Please design the pressure-carrying frame of a hand-held sprayer valve, 300,000 a year. Take x along the tube from the lance end's face, z up from its axis.

- **x = 0:** the lance's M18 x 1.5 nut, with a flat washer.
- **Rear:** a handle tube stops at x = 67.5. Its bore is 20 mm for 4.4 mm, sealing on a 17 x 1.8 O-ring, then M18 x 1.5 female to x = 81. A filter's 12.6 mm pilot enters your end at x = 81.5 by 4 mm.
- **Vertical axis at x = 33:** an M20 x 1.5 female cap, 25.4 mm across, stops at z = 11.6. Its ceiling at z = 24.05 squeezes a 14.5 x 2 O-ring on your rim. Inside, a 13.7 mm carrier slides 8.9 mm and shuts an 8 mm rubber disc downward at z = -1.3 with 39 N.
- **x = 58, z = 25:** a 5.3 mm pin through trigger cheeks 13.4 mm apart, pressing down with up to 150 N in a hard squeeze.
- **Both sides, centred at x = 28, z = 0:** a label, 16 x 5.6 mm, sunk in.

Supply comes from the rear at 6.9 bar, proof 13.8. Expect sun and farm chemicals.

Liquid must cross the seat from below, so a wall blocks the straight way. The inlet runs under the tower's floor, up a 5 mm seat bore, and out through a 7 x 5 mm port above the floor. The seat is a ring 6.8 mm across, raised 0.7 mm, and one core forms it without a parting line.

I mould the body in PP, in two halves parted through tower and pivot post, with three cores. The PP must be a black, UV-stabilised grade, as plain PP turns brittle in the sun. Every bore narrows inward. The rib flanks lean 31° so that they draw, and the male threads form in the halves.

The tower's 14 mm bore guides the carrier and widens to 14.5 mm at the rim. Its wall under the thread is 1.8 mm: 1.38 x 16.3 / (2 x 1.8) = 6.2 MPa at proof.

The post is a 2.4 mm web between rims, with a 12.9 mm wide boss that fills the space between the cheeks. The O-ring sits on a 17.2 mm land. The parting line crosses it, so flash must be held down there.

The model, in FreeCAD:

```python
"""Body."""

import FreeCAD as App
import Part
from FreeCAD import Vector
from math import radians, sin, tan

DRAFT = 0.6
RELIEF = 0.15  # shoulders fall away by this, to leave the mould
PLAY = 0.3  # the pivot pin's running fit, on the diameter
PITCH, THREAD_DEPTH, THREAD_CREST, THREAD_NOSE = 1.5, 0.85, 0.25, 1.1
PORT_D = 17.8  # male M18 x 1.5 (6g), for the lance nut and the handle tube
RIBS, RIB_CREST, RIB_FLANK = 6, 3.3, 31
OUTLET_L, BODY_L, CORE_D, RIB_D = 13, 67.5, 19, 22.8
RIB_START, RIB_RAMP = 15.5, 2
RING_D, RING_L = 24, 3.5
PANEL_L, PANEL_H, PANEL_Y = 18.5, 8.4, 10.4
LABEL_X, LABEL_L, LABEL_H, LABEL_DEPTH = 28, 16, 5.6, 1.2  # the same on the far side
STEM_X, FLANGE_D, FLANGE_Z, FLANGE_FOOT = 33, 25.6, 11.6, 6.4
PIVOT_X, PIVOT_Z = 58, 25
LUG_FOOT, LUG_LEAN, LUG_RIM = 11.9, 5, 2.2
LUG_W, LUG_WEB = 10.4, 2.4
EJECTOR_D, EJECTOR_DROP = 4, 8.3
BOSS_D, BOSS_W = 8.4, 12.9  # round the pivot, between the cheeks
TOWER_D, TOWER_H, TOWER_BORE = 19.8, 10.9, 14  # M20 x 1.5
FLOOR_Z, SEAT_Z, SEAT_BORE, SEAT_D = -2, -1.3, 5, 6.8
OUTLET_BORE, INLET_BORE, DIVIDER = 12.6, 12.8, 1.8
PORT_W, PORT_H, PORT_Z, PASSAGE_Z = 7, 5, 0.7, -3.4  # over and under the tower's floor
SPIGOT_L, PILOT_D, PILOT_L, LAND_D, LAND_L = 14, 19.6, 2, 17.2, 2.4  # a pilot in the handle tube's mouth, the O-ring's land, then M18 x 1.5
PIN_D = 5.3
THREAD_X = PILOT_L + LAND_L

X, Y, Z = Vector(1, 0, 0), Vector(0, 1, 0), Vector(0, 0, 1)


def run(rise, angle):
    return rise / tan(radians(angle))


def taper(length, angle=DRAFT):
    return length * tan(radians(angle))


def along_x(part, x, way=1):
    return part.rotated(Vector(), Y, 90 * way).translated(Vector(x, 0, 0))


def rounded(points, corners=(), inset=0):
    """A polygon in XZ with some of its corners rounded, each given as (x, z, radius), and its sides moved in by the inset."""
    radii = {(x, z): radius for x, z, radius in corners}
    places = [Vector(x, 0, z) for x, z in points]
    bends = []
    for k, place in enumerate(places):
        back = (places[k - 1] - place).normalize()
        ahead = (places[(k + 1) % len(places)] - place).normalize()
        inward = (back + ahead).normalize()
        half = back.getAngle(ahead) / 2
        corner = place + inward * (inset / sin(half))
        if points[k] in radii:
            radius = radii[points[k]] - inset
            reach = radius / tan(half)
            bends.append((corner + back * reach, corner + inward * (radius / sin(half) - radius), corner + ahead * reach))
        else:
            bends.append((corner,))
    edges = []
    for k, bend in enumerate(bends):
        edges.append(Part.LineSegment(bends[k - 1][-1], bend[0]).toShape())
        if len(bend) == 3:
            edges.append(Part.Arc(*bend).toShape())
    return Part.Wire(edges)


def turned(points, axis=Z, corners=()):
    """A solid of revolution about Z from (r, z), or about X from (x, r)."""
    return Part.Face(rounded(points, corners)).revolve(Vector(), axis, 360)


def drafted(points, corners, length, angle=DRAFT):
    """A convex (x, z) outline drawn out towards -y, narrowing by the angle."""
    end = rounded(points, corners, taper(length, angle)).translated(Vector(0, -length, 0))
    return Part.makeLoft([rounded(points, corners), end], True, True)


def thread_turn(tip_r, tip_w, rise):
    """One right-hand turn of a V groove, whose flat tip lies at tip_r and whose mouth lies so much further out."""
    mouth = tip_w / 2 + abs(rise) * tan(radians(30))
    profile = rounded([(tip_r + rise, -mouth), (tip_r + rise, mouth), (tip_r, tip_w / 2), (tip_r, -tip_w / 2)])
    helix = Part.makeHelix(PITCH, PITCH, tip_r)
    groove = Part.Wire(helix).makePipeShell([profile], True, True)
    return groove.rotated(Vector(), Z, 40)


def screw(d, length):
    """A threaded rod up z, with a plain nose."""
    r, root = d / 2, d / 2 - THREAD_DEPTH
    groove = thread_turn(root, PITCH - THREAD_CREST - 2 * run(THREAD_DEPTH, 60), THREAD_DEPTH + 0.1)
    rod = turned([(0, 0), (r, 0), (r, length - THREAD_NOSE - 0.7), (root - 0.05, length - THREAD_NOSE), (root - 0.05, length), (0, length)])
    for turn in range(-1, int(length / PITCH) + 2):
        rod = rod.cut(groove.translated(Vector(0, 0, (turn - 0.25) * PITCH)))
    return rod


def ribs(crest_r, outline):
    """Ribs with level crests at crest_r, one on top, trimmed to an (x, r) outline."""
    top, foot, flank = 0.3, -3.2, tan(radians(RIB_FLANK))
    top_w, foot_w = RIB_CREST / 2 - top * flank, RIB_CREST / 2 - foot * flank
    section = [(-foot_w, foot), (foot_w, foot), (top_w, top), (-top_w, top), (-foot_w, foot)]
    start = outline[0][0] - 1
    rib = Part.Face(Part.makePolygon([Vector(start, y, crest_r + z) for y, z in section])).extrude(Vector(BODY_L, 0, 0))
    star = Part.makeCompound([rib.rotated(Vector(), X, 360 / RIBS * k) for k in range(RIBS)])
    envelope = turned([(outline[0][0], 0), *outline, (outline[-1][0], 0)], X)
    return star.common(envelope.rotated(Vector(), X, 180 / RIBS))  # its seam falls between two ribs


def lug():
    """The lever's pivot post, about the pivot: a web between two rims, under a wide boss."""
    height = PIVOT_Z - CORE_D / 2 + 2.5
    lean = tan(radians(LUG_LEAN))
    head = LUG_FOOT / 2 - height * lean
    lap = 0.4  # the post's flanks run on into its round head
    post = drafted(
        [(-LUG_FOOT / 2, -height), (LUG_FOOT / 2, -height), (head - lap * lean, lap), (lap * lean - head, lap)],
        [], LUG_W / 2,
    )
    post = post.fuse(Part.makeCone(head, head - taper(LUG_W / 2), LUG_W / 2, Vector(), -Y))
    post = post.fuse(Part.makeCone(BOSS_D / 2, BOSS_D / 2 - taper(BOSS_W / 2), BOSS_W / 2, Vector(), -Y))

    pocket_h = height - BOSS_D / 2
    pocket_foot = LUG_FOOT / 2 - LUG_RIM
    pocket_top = pocket_foot - pocket_h * lean
    pocket = drafted(
        [(-pocket_foot, -pocket_h / 2), (pocket_foot, -pocket_h / 2), (pocket_top, pocket_h / 2), (-pocket_top, pocket_h / 2)],
        [(pocket_top, pocket_h / 2, 1.5), (-pocket_top, pocket_h / 2, 1.5)],
        LUG_W / 2, -2,
    )
    post = post.cut(pocket.translated(Vector(0, -LUG_WEB / 2, -BOSS_D / 2 - 0.6 - pocket_h / 2)))
    # pad for an ejector pin
    post = post.fuse(Part.makeCylinder(EJECTOR_D / 2, 0.25, Vector(0, -LUG_WEB / 2, -EJECTOR_DROP), -Y))
    pin = (PIN_D + PLAY) / 2
    post = post.cut(Part.makeCone(pin, pin + taper(BOSS_W), BOSS_W, Vector(), -Y))
    return post.fuse(post.mirror(Vector(), Y)).removeSplitter()


def body_outside():
    core, ring, rib, flange, spigot = CORE_D / 2, RING_D / 2, RIB_D / 2, FLANGE_D / 2, BODY_L + THREAD_X
    pilot, land = PILOT_D / 2, LAND_D / 2
    crest = [(RIB_START - 0.5, core - 0.5), (RIB_START + RIB_RAMP, rib), (BODY_L - 1, rib)]
    body = turned(
        [(OUTLET_L, 0), (OUTLET_L, core), (BODY_L - RING_L - 2, core), (BODY_L - RING_L + 0.4, ring), (BODY_L - RELIEF / 3, ring),
         (BODY_L, pilot), (BODY_L + PILOT_L - RELIEF / 3, pilot), (BODY_L + PILOT_L, land), (spigot, land), (spigot, 0)],
        X,
        [(OUTLET_L, core, 0.6), (BODY_L - RING_L + 0.4, ring, 0.6), (BODY_L - RELIEF / 3, ring, 0.6),
         (BODY_L + PILOT_L, land, 0.6), (BODY_L, pilot, 0.3)],
    )
    body = body.fuse(ribs(rib, crest))

    # label panel, between two ribs on each side
    foot = PANEL_L / 2 + 0.3
    face = foot - PANEL_Y * tan(radians(2))
    panel = [(-foot, 0), (-face, -PANEL_Y), (face, -PANEL_Y), (foot, 0), (face, PANEL_Y), (-face, PANEL_Y), (-foot, 0)]
    panel = Part.makePolygon([Vector(LABEL_X + x, y, -PANEL_H / 2) for x, y in panel])
    body = body.fuse(Part.Face(panel).extrude(Vector(0, 0, PANEL_H)))
    l, h = LABEL_L / 2, LABEL_H / 2
    label = drafted(
        [(-l, -h), (l, -h), (l, h), (-l, h)],
        [(-l, -h, 0.5), (l, -h, 0.5), (l, h, 0.5), (-l, h, 0.5)],
        2 * LABEL_DEPTH, -5,
    ).translated(Vector(LABEL_X, LABEL_DEPTH - PANEL_Y, 0))
    body = body.cut(label).cut(label.rotated(Vector(LABEL_X, 0, 0), Z, 180))

    drum = turned(
        [(0, FLANGE_FOOT), (core, FLANGE_FOOT), (flange, FLANGE_Z - 2.2), (flange, FLANGE_Z - RELIEF),
         (TOWER_D / 2 + 0.3, FLANGE_Z), (0, FLANGE_Z)],
        Z,
        [(flange, FLANGE_Z - 2.2, 2)],
    )
    body = body.fuse(drum.translated(Vector(STEM_X, 0, 0)))
    body = body.fuse(lug().translated(Vector(PIVOT_X, 0, PIVOT_Z)))
    body = body.fuse(along_x(screw(PORT_D, OUTLET_L), OUTLET_L, -1))
    body = body.fuse(along_x(screw(PORT_D, SPIGOT_L - THREAD_X), spigot))
    return body.fuse(screw(TOWER_D, TOWER_H).translated(Vector(STEM_X, 0, FLANGE_Z)))


def slot(x, width, r):
    """A level slot's outline across x, at the port's height, with its end centres so far apart."""
    w = width / 2
    a, b = Vector(x, -w, PORT_Z + r), Vector(x, w, PORT_Z + r)
    c, d = Vector(x, w, PORT_Z - r), Vector(x, -w, PORT_Z - r)
    return Part.Wire([
        Part.LineSegment(a, b).toShape(),
        Part.Arc(b, Vector(x, w + r, PORT_Z), c).toShape(),
        Part.LineSegment(c, d).toShape(),
        Part.Arc(d, Vector(x, -w - r, PORT_Z), a).toShape(),
    ])


def body_bores():
    """The inlet runs under the tower's floor, the seat leads up into the tower, and a port leads on to the outlet."""
    bore, seat, top, mouth = TOWER_BORE / 2, SEAT_D / 2, FLANGE_Z + TOWER_H, BODY_L + SPIGOT_L
    front = STEM_X - bore - DIVIDER
    above_passage = rounded([(-CORE_D, -taper(CORE_D)), (CORE_D, taper(CORE_D)), (CORE_D, CORE_D), (-CORE_D, CORE_D)])
    above_passage = Part.Face(above_passage).extrude(Vector(0, 2 * CORE_D, 0)).translated(Vector(STEM_X, -CORE_D, PASSAGE_Z))
    divider = Part.makeCylinder(bore + DIVIDER, CORE_D, Vector(STEM_X, 0, PASSAGE_Z - 1)).common(above_passage)
    inlet_l = mouth - (STEM_X - bore + 0.5)
    inlet = along_x(Part.makeCone(INLET_BORE / 2, INLET_BORE / 2 - taper(inlet_l), inlet_l), mouth, -1).cut(divider)
    tower = turned([(0, PASSAGE_Z - 0.2), (SEAT_BORE / 2 - 0.05, PASSAGE_Z - 0.2), (SEAT_BORE / 2, SEAT_Z), (seat, SEAT_Z),
                    (seat + 0.6, FLOOR_Z), (bore, FLOOR_Z), (bore + taper(top - FLOOR_Z), top), (0, top)])
    port = Part.makeLoft(
        [slot(front, PORT_W - PORT_H, PORT_H / 2),
         slot(front + 2 * DIVIDER, PORT_W - PORT_H, PORT_H / 2 - taper(2 * DIVIDER))],
        True, True,
    )
    outlet = along_x(Part.makeCone(OUTLET_BORE / 2, OUTLET_BORE / 2 - taper(front), front), 0).fuse(port)
    return inlet, tower.translated(Vector(STEM_X, 0, 0)), outlet


body = body_outside()
for bore in body_bores():
    body = body.cut(bore)

result = body
Part.show(result)
```
